This part cuts plastic pipe of up to 42.2 mm in a hand tool, pushed round step by step. Datum: its pivot axis, with the blade open.

- It turns on a 10.9 mm bush, in a slot 2.8 mm wide.
- The pipe's centre lies near (−32, 13). The cradle behind it passes about (−6, 18), (−21, 35) and (−38, 34); the edge must end at least 2 mm behind that after 100° clockwise.
- A driving nose and a holding nose, both of 1 mm radius, seat with their centres at 42 mm radius, at 16.3° and 37.3°. Each squeeze drives 16°.
- The holding nose must hold up to 84°. After the last squeeze the blade must fall back freely to that hold.
- A fixed 5 mm pin at 25 mm radius, −40°, limits the swing to 102°.
- A spring hook of 1 mm wire pushes it open, 15 mm from the pivot near 30°.
- Loads: 3.0 kN on one tooth, 3.6 kN at the edge.
- 50,000 a year.

Edge and teeth both need hardness, so the blade is tool steel O1, hardened. It is blanked with its teeth finished; only faces, bore and bevels are ground, and the edge honed. At 2.5 mm thick it has 0.3 mm of side play, which keeps the cut straight.

The edge is two straights that meet in a corner. In small pipe the corner enters first and lowers the starting force; the largest pipe meets the inner straight first, about 20 mm from the pivot, and gains nothing from the corner at the start. Each side is ground at 8° and honed at 12.5°, so a slim blade ends in a stronger 25° edge.

The noses sit 21° apart, so the pitch must divide 21. At 7°, two teeth use 14° of each 16° squeeze; 10.5° would waste more. Holding to 84° then takes 16 gaps.

Each gap has a 1.1 mm round seat for the 1 mm nose, a face that hooks over by 5°, and a sloping back. The land behind the last gap falls away, so that the blade can drop back under the holding nose.

An arc slot 5.4 mm wide takes the stop pin, and a 4 mm hole the spring.

CAD program (CadQuery, mm):

```python
"""Blade."""

from math import cos, radians, sin, sqrt, tan
import cadquery as cq

BUSH_D = 11
RING_R = 25
STOP_ANGLE = -40
STOP_D = 5
BLADE_T = 2.5
BEVELS = [(8, 0.3), (12.5, 0.01)]  # ground, then honed: the angle a side, and the land that it leaves
EDGE = [(-11.5, 1, 0), (-29.5, -11.5, 0), (-46, -39, 0)]
SPINE = [(-43, -42.5, 5), (-16, -46, 60), (30, -26.5, 45)]
THROAT = [(-24, 32, 0.8), (-16, 29.5, 8), (-1, 22, 5), (-3.6, 11, 5)]
TEETH, FIRST_SEAT, PITCH, TIP_R, RIM_START = 16, 16.3, 7, 43, 10  # the open blade stands a little past its first tooth, so that both pawls drop in again
SEAT_R, ROOT_R, TOOTH_FILLET, FACE_ANGLE, BACK_ANGLE = 42, 1.1, 0.5, 5, 55
LAND_ANGLE = 105  # the back of the last gap falls away, so that the heel passes under the holding pawl as the shut blade falls back
SWING, STOP_SLOT_W = 102, 5.4
SPRING_HOLE_R, SPRING_HOLE_ANGLE, SPRING_HOLE_D = 15, 26, 4


def polar(r, angle):
    return r * cos(radians(angle)), r * sin(radians(angle))


def gap(angle=0, back_angle=BACK_ANGLE):
    """The corners of a tooth gap: the top of the face, the root, and the top of the back."""
    root = cq.Vector(polar(SEAT_R, angle)) - cq.Vector(polar(ROOT_R / sin(radians(back_angle - FACE_ANGLE) / 2), angle + (FACE_ANGLE + back_angle) / 2))
    ways = (cq.Vector(polar(1, angle + flank)) for flank in (FACE_ANGLE, back_angle))
    face, back = (root + way * (sqrt(TIP_R ** 2 - root.cross(way).z ** 2) - root.dot(way)) for way in ways)
    return [(face.x, face.y, TOOTH_FILLET), (root.x, root.y, ROOT_R), (back.x, back.y, TOOTH_FILLET)]


SEAT_ANGLES = [FIRST_SEAT + k * PITCH for k in range(TEETH)]
RIM = [(*polar(TIP_R, RIM_START), TOOTH_FILLET), *[corner for angle in SEAT_ANGLES[:-1] for corner in gap(angle)], *gap(SEAT_ANGLES[-1], LAND_ANGLE)[:2]]


def outline(corners):
    """The closed outline through (x, y, fillet radius) corners, of which the first is sharp."""
    wire = cq.Workplane("XY").moveTo(*corners[0][:2])
    for before, (x, y, r), after in zip(corners, corners[1:], corners[2:] + corners[:1]):
        if r == 0:
            wire = wire.lineTo(x, y)
            continue
        corner = cq.Vector(x, y)
        back = (cq.Vector(before[:2]) - corner).normalized()
        on = (cq.Vector(after[:2]) - corner).normalized()
        half = back.getAngle(on) / 2
        start = corner + back * (r / tan(half))
        middle = corner + (back + on).normalized() * (r / sin(half) - r)
        end = corner + on * (r / tan(half))
        wire = wire.lineTo(start.x, start.y).threePointArc((middle.x, middle.y), (end.x, end.y))
    return wire.close()


def stop_slot():
    """The arc in which the stop pin runs; the pin meets its ends with the blade open and shut."""
    short = (STOP_SLOT_W - STOP_D) / 2 / radians(RING_R)
    start, end = STOP_ANGLE + short, STOP_ANGLE + SWING - short
    middle = (start + end) / 2
    inner, outer = RING_R - STOP_SLOT_W / 2, RING_R + STOP_SLOT_W / 2
    start_cap = cq.Vector(polar(RING_R, start)) + cq.Vector(polar(STOP_SLOT_W / 2, start - 90))
    end_cap = cq.Vector(polar(RING_R, end)) + cq.Vector(polar(STOP_SLOT_W / 2, end + 90))
    return (
        cq.Workplane("XY")
        .moveTo(*polar(outer, start))
        .threePointArc(polar(outer, middle), polar(outer, end))
        .threePointArc((end_cap.x, end_cap.y), polar(inner, end))
        .threePointArc(polar(inner, middle), polar(inner, start))
        .threePointArc((start_cap.x, start_cap.y), polar(outer, start))
        .close()
    )


def bevel_lines():
    """The two straights of the cutting edge, each drawn on past its outer end."""
    root, corner, tip = (cq.Vector(c[:2]) for c in EDGE)
    return [(root, corner + (corner - root).normalized()), (corner - (tip - corner).normalized(), tip + (tip - corner).normalized() * 8)]


blade = (
    outline(EDGE + SPINE + RIM + THROAT)
    .moveTo(0, 0)
    .circle(BUSH_D / 2)
    .moveTo(*polar(SPRING_HOLE_R, SPRING_HOLE_ANGLE))
    .circle(SPRING_HOLE_D / 2)
    .extrude(BLADE_T / 2, both=True)
    .cut(stop_slot().extrude(BLADE_T, both=True))
)

for a, b in bevel_lines():
    along = b - a
    plane = cq.Plane(origin=a, xDir=cq.Vector(-along.y, along.x, 0), normal=along)
    for angle, land in BEVELS:
        for side in (1, -1):
            bevel = (
                cq.Workplane(plane)
                .polyline([
                    (0, side * land / 2),
                    (BLADE_T / tan(radians(angle)), side * (land / 2 + BLADE_T)),
                    (0, side * (land / 2 + BLADE_T)),
                ])
                .close()
                .extrude(along.Length)
            )
            blade = blade.cut(bevel)

result = blade
```
